Parts that span a welded cabinet frame are made short on purpose, and the fitter fills the nominal gap of 1.5 mm at each fixing. There are 20 such places in a cabinet, eight on M8 bolts and twelve on 5.5 mm tapping screws, all of them horizontal, and the filler should go in from above with the screw already in place. In a short circuit two on M8 bolts share a push of 4,400 N; 6,000 are needed a year, and the shop buys no stamping tool for fewer than 20,000.

To go in past a screw, the shim needs an open slot rather than a hole. It hangs on the screw by the closed end of the slot until the joint is tightened.

The slot is 9 mm wide, so it passes the M8 bolt, and the smaller screws as well; one shape serves all 20 places. The plate is 24 mm square, which leaves 7.5 mm of metal on both sides of the slot and above it. Round an M8 bolt about 300 mm² bear between the parts, so the short circuit presses with 4,400 / (2 × 300) = 7 MPa on average.

Its thickness is the nominal gap, 1.5 mm. That is also a common sheet thickness, so offcuts of galvanised DX51D will do. At 6,000 a year a stamping tool is ruled out, and a laser cuts the outline without one. Corners of 3 mm are kinder to the fitter's fingers.

CAD program (OpenSCAD, mm):

```openscad
// Shim. Its slot drops over a screw.

$fn = 96;

CLEAR_8 = 9;  // clearance hole for an M8 screw
SHIM = 1.5;  // what spans the welded frame is so much short of it; the fitter takes up the gap with shims of 0.5 to 3
eps = 0.01;

// Rectangular pad or pocket with rounded corners, from the first height to the second.
module pad(size, z, place = [0, 0], radius = 0) {
    translate([place[0], place[1], z[0]])
        linear_extrude(z[1] - z[0])
            offset(r = radius)
                offset(delta = -radius)
                    square(size, center = true);
}

difference() {
    pad([24, 24], [0, SHIM], radius = 3);
    pad([CLEAR_8, 33], [-eps, SHIM + eps], [0, -12], 4);
}
```
